The fixed core of a drone's outrunner motor: it holds stator and bearings and bolts to the arm's housing. 2,000 a year.

Heights are above ground, on the motor's axis. The housing's seat is at z = 21, in a 52 mm cup; M4 x 10 screws come up on a 25 mm square, with 5.2 mm standing above the seat. The stator has an 18 mm bore and reaches from z = 31 to 49. Its windings hang down to z = 28.3, and three 3.2 mm leads leave toward -x just above the seat.

Two bearings, 6 x 15 x 5 mm, lie at z = 24 to 29 and 44 to 49. A spacer with a 12.5 mm flange stands between their inner rings, and the outer rings must be as far apart within a few hundredths. The rotor, 50 mm across, turns from z = 30.5 up.

It carries 46 N upward and 1.1 N m, and may pass 100 °C.

Everything here depends on the bearings and stator sharing one axis, so the piece is turned from 6061 bar; milling then opens the floor and notches the rim.

The bearing seats are 14.985 mm, 0.015 mm tight. Aluminium outgrows steel by about 12e-6 per kelvin, so the grip fades near 100 °C, and the rings are bonded as well. Between the seats a 13.2 mm waist leaves two shoulders and centres the spacer's flange. The faces are held to 0.02 mm.

The stator is bonded on a 17.96 mm tube against a 21 mm shoulder. Torque gives 1.1 / 0.009 = 122 N on 1,000 mm2 of bond, 0.12 MPa.

The floor is 6 mm thick, enough for the screws' 5.2 mm. Four 8 mm spokes run at 45 degrees, where the screws are, and the windows between them pass cooling air. A rim up to z = 30 stays 0.5 mm under the rotor, and a 13 x 6.5 mm notch lets the leads out.

The part in build123d (millimetres):

```python
"""Motor base."""

import math
from build123d import *

MOUNT_Z = 21
MOTOR_PATTERN = 25
CAN_D = 50
GLUE = 0.04
STATOR_BORE = 18
STATOR_H = 18
STATOR_Z = 31
STATOR_TOP = STATOR_Z + STATOR_H
BASE_FLOOR, BASE_RIM_Z, BASE_RIM_BORE, BASE_SHOULDER_D, BASE_BORE = 6, 30, 47, 21, 13.2
SPOKE_W, WINDOW_RS, WINDOW_CORNER, LEAD_NOTCH = 8, (11.5, 23.5), 2.5, (13, 6.5)
BEARING_D, BEARING_W, BEARING_PRESS, BEARING_ZS = 15, 5, 0.015, (24, 44)  # 696 bearings
SPAN_ZS = (BEARING_ZS[0] + BEARING_W, BEARING_ZS[1])
UP = (Align.CENTER, Align.CENTER, Align.MIN)


def square(pitch, y=0):
    return [(sx * pitch / 2, y + sy * pitch / 2) for sy in (-1, 1) for sx in (-1, 1)]


def outline(corners):
    """A face through corners (x, y) or (x, y, radius)."""
    runs = []
    for k, corner in enumerate(corners):
        before, here, after = (Vector(*corners[i % len(corners)][:2]) for i in (k - 1, k, k + 1))
        if len(corner) == 2:
            runs.append([here])
            continue
        a, b = (before - here).normalized(), (after - here).normalized()
        half = math.acos(a.dot(b)) / 2
        reach = corner[2] / math.tan(half)
        runs.append([here + a * reach, here + (a + b).normalized() * corner[2] * (1 / math.sin(half) - 1), here + b * reach])
    edges = []
    for run, following in zip(runs, runs[1:] + runs[:1]):
        if len(run) == 3:
            edges.append(Edge.make_three_point_arc(*run))
        if (following[0] - run[-1]).length > 1e-6:
            edges.append(Edge.make_line(run[-1], following[0]))
    face = Face(Wire(edges))
    return face if face.normal_at().Z > 0 else -face


def turned(profile):
    """The half section (radius, z) of a turned piece."""
    return Plane.XZ * outline(profile)


def base_profile():
    seat, bore, tube, floor = (BEARING_D - BEARING_PRESS) / 2, BASE_BORE / 2, STATOR_BORE / 2 - GLUE / 2, MOUNT_Z + BASE_FLOOR
    low, high = SPAN_ZS
    return [(seat + 0.4, MOUNT_Z), (CAN_D / 2, MOUNT_Z), (CAN_D / 2, BASE_RIM_Z), (BASE_RIM_BORE / 2, BASE_RIM_Z), (BASE_RIM_BORE / 2, floor), (BASE_SHOULDER_D / 2, floor),
            (BASE_SHOULDER_D / 2, STATOR_Z), (tube, STATOR_Z), (tube, STATOR_TOP - 0.4), (tube - 0.4, STATOR_TOP), (seat + 0.3, STATOR_TOP), (seat, STATOR_TOP - 0.3),
            (seat, high), (bore, high), (bore, low), (seat, low), (seat, MOUNT_Z + 0.4)]


def base_windows():
    with BuildSketch() as windows:
        Circle(WINDOW_RS[1])
        Circle(WINDOW_RS[0], mode=Mode.SUBTRACT)
        for turn in (45, 135):
            Rectangle(CAN_D, SPOKE_W, rotation=turn, mode=Mode.SUBTRACT)
        fillet([v for v in windows.vertices() if min(abs(v.X), abs(v.Y)) > 0.1], WINDOW_CORNER)
    return windows.sketch


with BuildPart() as base:
    revolve(turned(base_profile()), Axis.Z)
    extrude(Plane.XY.offset(MOUNT_Z) * base_windows(), amount=BASE_FLOOR, mode=Mode.SUBTRACT)
    with Locations([(x, y, MOUNT_Z) for x, y in square(MOTOR_PATTERN)]):
        Cylinder(2, BASE_FLOOR, align=UP, mode=Mode.SUBTRACT)
    with Locations((-CAN_D / 2, 0, MOUNT_Z)):  # way out for the three leads
        Box(10, *LEAD_NOTCH, align=UP, mode=Mode.SUBTRACT)

result = base.part
```
